- The neck by which a scanner housing hangs from a helicopter's payload socket.
- Datum: the socket's flat lower face; heights along the axis.
- Above: the socket has a 24 mm bore. A 3 mm pin stands 8 mm down from its face, 15.5 mm off the axis, to fix the angle.
- A loose ring with an M44 × 1 thread pulls the neck up. Its inner lip is 37.6 mm across, with its upper face at −4 mm. It is put on from below.
- A round contact block, 15.9 mm across and 8 mm long, must end flush at +6 mm; its 4 mm cable runs down.
- Below: the housing's flat lid at −38 mm, with four 3.4 mm holes on a 26 mm circle. On the pin's side the lid slopes down at 19.6° from 25 mm off the axis. An antenna's recess runs parallel to that slope, 3 mm lower, and so cuts into the flat from 16.6 mm off the axis.
- That joint must keep out dust and spray.
- Load: 1.6 kg at 3 g, so 47 N.
- 60 a year.

Every interface but the pin and the screws is round and on one axis, so I turn it from 6061 bar and anodise it.

The 37 mm body lets the ring slide on from the foot. At the top a flange 41.6 mm across and 4 mm thick rests on the ring's lip. They overlap by 2 mm all round, about 250 mm², so 47 N presses with only 0.2 MPa.

A spigot 6 mm high centres the neck in the socket with 0.06 mm of play. Beside it a 3.1 mm hole, 8.5 mm deep, takes the pin. A 16 mm bore holds the contact block at its top and passes the cable.

The foot has four M3 threads, 8 mm deep, for screws from inside the housing. Round it runs a step 30 mm across and 0.75 mm high. A 30 × 1 O-ring lies there and is squeezed by 0.25 mm against the lid's flat, outside the screws, so their holes need no seal.

The O-ring has little room: the lid's screw holes reach 14.7 mm from the axis, and on the pin's side the antenna's recess starts at 16.6 mm. This one lies between 15 and 16 mm, and squeezed it spreads to about 16.2 mm, still on the flat. A 34 × 1.5 O-ring would let in dust and spray: its middle would run 17.75 mm from the axis, where the recess already lies 0.4 mm below the flat, more than its squeeze of 0.3 mm. The smaller step leaves only 0.5 mm of metal outside each thread, but just over its 0.75 mm of height; above it the body has its full width.

The model, in CadQuery:

```python
"""Pod stem."""

import math
import cadquery as cq


def ring_of(radius, count, start=0):
    return [(radius * math.cos(a), radius * math.sin(a)) for a in (math.radians(start + 360 * k / count) for k in range(count))]


PITCH = {2: 0.4, 2.5: 0.45, 3: 0.5, 4: 0.7, 5: 0.8, 6: 1, 8: 1.25}
PIN_D = 3
POD_Z = 138
POD_TOP = 66
STEM_D = 37
STEM_SCREWS = ring_of(13, 4, 45)
SOCKET_Z = 242
COUPLER_PIN = 15.5
PIN_OUT = 8
STEM_BORE = 16
COUPLER_BORE = 24
SPIGOT_H = 6
FLANGE_R = 20.8
STEM_SEAL = (30, 1)  # O-ring; it lies between the lid's screw holes and the antenna's recess
STEM_STEP = 0.75


def tapped(body, face, origin, spots, m, depth):
    """Blind threads, drilled three pitches deeper."""
    body = body.faces(face).workplane(origin=origin).pushPoints(spots).hole(m, depth)
    drill = round((m - PITCH[m]) * 20) / 20
    return body.faces(face).workplane(origin=origin).pushPoints(spots).hole(drill, depth + 3 * PITCH[m])


foot, r, seal, spigot = POD_Z + POD_TOP - SOCKET_Z, STEM_D / 2, STEM_SEAL[0] / 2, COUPLER_BORE / 2 - 0.03
stem = (
    cq.Workplane("XZ")
    .polyline([
        (STEM_BORE / 2, foot), (seal, foot), (seal, foot + STEM_STEP), (r, foot + STEM_STEP),
        (r, foot + 14), (r - 1, foot + 14), (r - 1, foot + 17), (r, foot + 17),
        (r, -4), (FLANGE_R, -4), (FLANGE_R, 0), (spigot, 0),
        (spigot, SPIGOT_H - 0.5), (spigot - 0.5, SPIGOT_H), (STEM_BORE / 2, SPIGOT_H),
    ])
    .close()
    .revolve(360, (0, 0), (0, 1))
)
stem = tapped(stem, "<Z", (0, 0, foot), STEM_SCREWS, 3, 8)
stem = stem.cut(
    cq.Workplane("XY")
    .center(COUPLER_PIN, 0)
    .circle((PIN_D + 0.1) / 2)
    .extrude(-(PIN_OUT + 0.5))
)

result = stem
```
